Water-cooled power cables, 32 mm thick and about 2.5 kg/m, run round the outside of a furnace's stainless jacket, a cylinder of 1,570 mm radius, and need fixed points to which they can be tied. Sixteen points stand in a level row every 22.5 degrees, with at most one cable passing above and one below, against the wall and within 70 mm of the row's middle, where the domed head begins; four more, turned by 90 degrees, carry upright hose bundles up to 44 mm thick on their outer face. Ties must go in and come out after the points are fixed to the jacket, which is cool and sometimes wet, and three furnaces a year take 60 pieces.

A tie needs something to go round, so the cleat is a small bridge: a 304 block, 55 x 55 x 25 mm, with a slot 25 mm wide and 15 mm deep along its back. It is sawn from flat bar, slotted and bored, then welded to the jacket by its two feet. Stainless steel suits the jacket and stands the damp.

The tie passes behind the 10 mm bridge and round the cable, and can be renewed at any time. With points 616 mm apart, one cable puts about 2.5 x 0.616 = 1.5 kg on each, so handling sets the size rather than strength.

Half the height plus a cable is 27.5 + 32 = 59.5 mm, which keeps both cables inside the 70 mm allowed. The 55 mm face also supports a 44 mm bundle across its full width. The back is left flat, since the jacket falls away by only 0.24 mm at the edges. A 20 mm hole goes through the middle of the bridge. One piece serves both directions: for hoses it is simply turned.

The model, in build123d:

```python
"""Cable cleat. A bridge on the wall; the ties pass behind it."""

from build123d import *

CABLE_CLEAT = (55, 55, 25)
CLEAT_SLOT = (25, 15)
LOW = (Align.CENTER, Align.CENTER, Align.MIN)


def bores(d, z0, z1, points=((0, 0),)):
    with Locations(*[(*p, min(z0, z1)) for p in points]):
        Cylinder(d / 2, abs(z1 - z0), align=LOW, mode=Mode.SUBTRACT)


def block(xs, ys, zs, mode=Mode.ADD):
    with Locations((sum(xs) / 2, sum(ys) / 2, sum(zs) / 2)):
        Box(abs(xs[1] - xs[0]), abs(ys[1] - ys[0]), abs(zs[1] - zs[0]), mode=mode)


def plate(size, hole=0, holes=()):
    """A rectangle round the origin, from z = 0 up."""
    with BuildPart() as piece:
        Box(*size, align=LOW)
        if holes:
            bores(hole, 0, size[2], holes)
    return piece.part


with BuildPart() as piece:
    add(plate(CABLE_CLEAT, 20, [(0, 0)]))
    block((-CLEAT_SLOT[0] / 2, CLEAT_SLOT[0] / 2), (-CABLE_CLEAT[1], CABLE_CLEAT[1]), (-1, CLEAT_SLOT[1]), Mode.SUBTRACT)

result = piece.part
```
